Clamp the inner ring of a crossed roller bearing onto the output hub, of aluminium 7075-T6, of a crawler's geared drive. Take the ring's rear face as datum. The ring has a 70 mm bore, and its face reaches out to 83.7 mm; the fixed outer ring starts at 84.7. The hub's seat ends 0.2 mm short of the datum, and its M68 x 1 male thread runs from 1.8 to 7 mm behind it. A gear cup turns with the hub and seats 8 mm behind the datum. The fitter reaches the piece only from the rear, through a 90 mm bore. At the wheels' steady torque, the tipping moment through the bearing is about 360 N m when the crawler drives its boom's head into a stiffener on the level. The gear's grease keeps everything oiled. Each crawler has three drives, so 180 are needed a year.

A ring nut fits the space: 82 mm outside, so that it bears on the inner ring alone, and 7 mm long, which leaves 1 mm to the gear cup. Since the hub's seat stops 0.2 short, the nut draws on the bearing and not on the hub.

About 5 mm of M68 x 1 engages. If the tipping moment pulled evenly all round, it would be 4 × 360 / 0.068 = 21 kN. Over half the thread's cylinder, π × 68 × 4.6 / 2 = 490 mm², that is 43 MPa. The hub's aluminium thread is the weaker one, but 7075-T6 shears only at about 330 MPa; the nut's C45 steel bears the load easily too.

Spanner flats can't be reached through the bore, so the rear face has four 3.2 mm holes, 4 deep, on a 75 mm circle for a pin spanner. They lie in the middle of the ring, with 1.9 mm of metal on each side. Thread and clamping face are turned in one chucking, so that the nut pulls square.

Nothing in the nut's shape keeps it from working loose when the wheels reverse and the load tips to and fro, and oil makes that easier. So both threads are degreased and get medium-strength threadlocker before the nut is tightened, and the gear is greased only once that has cured.

The model, in CadQuery:

```python
"""Bearing nut."""

import cadquery as cq

ROLLER_B = 13  # width
ROLLER_TOP = -1
ROLLER_LOW = ROLLER_TOP - ROLLER_B
NUT_M = 68
NUT_D = 82
NUT_T = 7
NUT_PCD = 75
NUT_HOLE = 3.2
NUT_END = ROLLER_LOW - NUT_T


def make_bearing_nut():
    """M68 x 1; clamps the roller bearing's inner ring, and is turned by a pin spanner. The ring's rear face, the datum, lies at z = -14, and the rear is toward -z."""
    holes = (
        cq.Workplane("XY", origin=(0, 0, NUT_END))
        .polarArray(NUT_PCD / 2, 0, 360, 4)
        .circle(NUT_HOLE / 2)
        .extrude(4)
    )
    return sleeve(NUT_M, NUT_D, NUT_END, ROLLER_LOW).cut(holes)


def sleeve(inner, outer, low, high, edge=0.3):
    """A plain ring with broken edges."""
    return (
        cq.Workplane("XY", origin=(0, 0, low))
        .circle(outer / 2)
        .circle(inner / 2)
        .extrude(high - low)
        .edges("%CIRCLE")
        .chamfer(edge)
    )


result = make_bearing_nut()
```
